We need one member across the bottom of a floor-standing workshop press to hold its two uprights the right distance apart. Heights are from the floor, and widths from the press's centre line.

- At each side it meets the inner face of a steel tab, 288.5 mm from the centre line. The tabs are 70 mm wide, run from 5 to 50 mm high, and are cropped from 45 x 3 mm S235 flat bar.
- M12 nuts stand on those faces at height 28, 23 mm in front of and behind the middle.
- The feet's flat legs lie below, with their top at 3 mm.

Long shafts hang down through the bed on the centre line, so keep the middle low. The pressing force closes between bed and top beam, above this part. It sees only carrying, knocks and bolting down, in damp garages. 3,000 a year.

The tie only has to keep two tabs 577 mm apart, so a straight length of bar does the job. It is sawn from the same 45 x 3 mm S235 flat bar as the tabs, which saves a stock item, and it welds easily to them. 

The bar lies flat. Its underside is level with the tabs' lower edges at 5 mm, and its top is at 8 mm. On edge it would reach 50 mm and take 42 mm from the length of shaft that can hang through the bed. Lying flat, it also clears the feet's legs by 2 mm and passes well below the M12 nuts. Its 45 mm width gives each end a long seam across the tab, which helps to keep the feet from turning in plan.

The ends are square and there are no holes, because the tabs take the bolts. Tie and tabs are powder-coated together after welding, against the damp.

CAD program (CadQuery, mm):

```python
"""Lower tie, centred on the origin, which lies on the press's centre line, 6.5 mm above the floor."""

import cadquery as cq

# The uprights are channels GOST 8240 No. 10P, their webs outward
UPRIGHT_CHANNEL_WIDTH = 46
UPRIGHT_CHANNEL_WEB = 4.5
CLEAR_WIDTH = 500
FRAME_X = CLEAR_WIDTH / 2 + UPRIGHT_CHANNEL_WIDTH
WEB_X = FRAME_X - UPRIGHT_CHANNEL_WEB
TIE_W = 45
TIE_T = 3
TAB_X = WEB_X - TIE_T

tie = cq.Workplane("XY").box(2 * TAB_X, TIE_W, TIE_T)

result = tie
```
